This part closes the top of a transformer breather's gel chamber and hangs the whole unit from its vent pipe. Heights are from the plane where the chamber's gasket seats, up positive.

- Pipe: G1/2 male, 12 to 14 mm long, coming down on the axis. In transit a plug with a 24 mm hexagon head seals on the same port's face.
- Gasket: 81.2 mm outside, 68 mm bore, 7.5 mm tall. It needs about 1 mm of room across and must be held centred.
- Centre stud: M6. Its shoulder is at -6.5 and its end at +5.5, with no thread on the first 1.5 mm. It pulls down with 750 N for ten years and is tightened to 5 Nm.
- Screen: 36 mm across, 0.5 mm thick, clamped on the stud's shoulder. Its holes lie between radius 7.6 and 14.4 mm.

Air needs at least 50 mm² from screen to pipe. The site is outdoors, in sun and rain. Keep within 100 mm across and 30 mm above the seat. We need 20,000 a year.

A constant 750 N and a taped pipe thread, outdoors for ten years, rule out plastic, which creeps. I use die-cast aluminium A380, powder coated. At 20,000 a year the die pays for the cored air windows.

The floor is 3 mm thick. The rim opens from 82.0 to 82.6 mm inside, which centres the gasket and leaves it room.

The boss is 29.5 mm across at its face and 20 mm high. Its bore is 18 mm deep with 15 mm of thread, so a 14 mm pipe end stops 3.5 mm short of the stud's tip. The face is machined for the transit plug.

The stud's hub is 12 mm across and reaches down to -6, where the screen lies on it and on a ring 36 mm across. About 9.5 mm of M6 thread engages. Four spokes, at least 2.5 mm wide and 11 mm deep, carry the hub: 750 N / 110 mm² is 7 MPa in shear. Between them the throat leaves about 69 mm² for air.

The model, in build123d:

```python
"""Top cap, boss up. z = 0 is the floor's outer face, 3 mm above the plane where the gasket seats."""

from math import radians, tan
from build123d import *

CAP_D, RIM_H, RIM_WALL, RIM_R, EDGE_R = 87, 8.5, 2.2, 1.5, 0.6
CAP_FLOOR = 3
DRAFT, CORE_DRAFT = 2, 3
CAST_R = 1
SPOKE_W, WINDOW_R = 2.5, 0.8  # four spokes carry the hub, and the air passes between them
BOSS_D, BOSS_H, BOSS_ROOT_R, BOSS_DRAFT = 29.5, 20, 2, 1.5
PORT_D = 20.955
PORT_DRILL = 19.1
PORT_THREAD, PORT_DEPTH, PORT_EDGE, THROAT_D = 15, 18, 0.4, 17
TOP_HUB_D, TOP_HUB_DROP, SEAT_WALL = 12, 6, 2  # stud hub and ring seat of the screen
RELIEF_D, RELIEF_H = 6.5, 1.5  # clears the run-out of the stud's thread
TUBE_D = 75
SCREEN_D = 36
STUD_D = 6
ON_PLANE = (Align.CENTER, Align.CENTER, Align.MIN)


def lean(height, angle):
    return height * tan(radians(angle))


def corners(sketch, *points):
    return [sketch.vertices().sort_by_distance((*p, 0))[0] for p in points]


def dish():
    """Floor and rim of a cap, open toward +z."""
    outer, inner = CAP_D / 2, CAP_D / 2 - RIM_WALL
    heel, root = (outer - lean(RIM_H, DRAFT), 0), (inner - lean(RIM_H - CAP_FLOOR, CORE_DRAFT), CAP_FLOOR)
    with BuildPart() as part:
        with BuildSketch(Plane.XZ) as section:
            Polygon((0, 0), heel, (outer, RIM_H), (inner, RIM_H), root, (0, CAP_FLOOR), align=None)
            fillet(corners(section, (inner, RIM_H)), EDGE_R)  # leads the gasket in
            fillet(corners(section, heel), RIM_R)
            fillet(corners(section, root), CAST_R)
        revolve(axis=Axis.Z)
    return part.part


def windows(hub_d, lower_d, upper_d, z, height):
    """The air passages between the spokes of a hub, narrowing upward from z."""
    draft = lean(height, DRAFT)
    with BuildPart() as passages:
        with Locations((0, 0, z)):
            Cone(lower_d / 2, upper_d / 2, height, align=ON_PLANE)
            Cone(hub_d / 2, hub_d / 2 + draft, height, align=ON_PLANE, mode=Mode.SUBTRACT)
        with BuildSketch(Plane.XZ, Plane.YZ):
            with Locations((0, z + height / 2)):
                Trapezoid(SPOKE_W + 2 * draft, height, 90 - DRAFT, rotation=180)
        extrude(amount=lower_d, both=True, mode=Mode.SUBTRACT)
        fillet(passages.edges().filter_by_position(Axis.Z, z + 1, z + height - 1), WINDOW_R)
    return passages.part


hub_top, hub_end = BOSS_H - PORT_DEPTH, -CAP_FLOOR - TOP_HUB_DROP
with BuildPart() as cap:
    add(dish(), rotation=(180, 0, 0))
    fillet(cap.edges().filter_by(GeomType.CIRCLE).sort_by(SortBy.RADIUS)[-1], EDGE_R)
    with BuildSketch(Plane.XZ) as section:  # pipe boss above, screen seat below
        boss_root, boss_edge = (BOSS_D / 2 + lean(BOSS_H, BOSS_DRAFT), 0), (BOSS_D / 2, BOSS_H)
        seat_root = (SCREEN_D / 2 + lean(TOP_HUB_DROP, CORE_DRAFT), -CAP_FLOOR)
        Polygon((0, hub_end), (SCREEN_D / 2, hub_end), seat_root, (TUBE_D / 2, -CAP_FLOOR), (TUBE_D / 2, 0),
                boss_root, boss_edge, (0, BOSS_H), align=None)
        fillet(corners(section, boss_edge, seat_root), CAST_R)
        fillet(corners(section, boss_root), BOSS_ROOT_R)
    revolve(axis=Axis.Z)
    add(windows(TOP_HUB_D, SCREEN_D - 2 * SEAT_WALL, THROAT_D, hub_end, hub_top - hub_end), mode=Mode.SUBTRACT)
    with Locations((0, 0, BOSS_H)):
        Hole(PORT_DRILL / 2, PORT_DEPTH)
        CounterSinkHole(PORT_D / 2, PORT_D / 2 + PORT_EDGE, PORT_THREAD, 90)
    with Locations(Location((0, 0, hub_end), (180, 0, 0))):
        CounterBoreHole(STUD_D / 2, RELIEF_D / 2, RELIEF_H)

result = cap.part
```
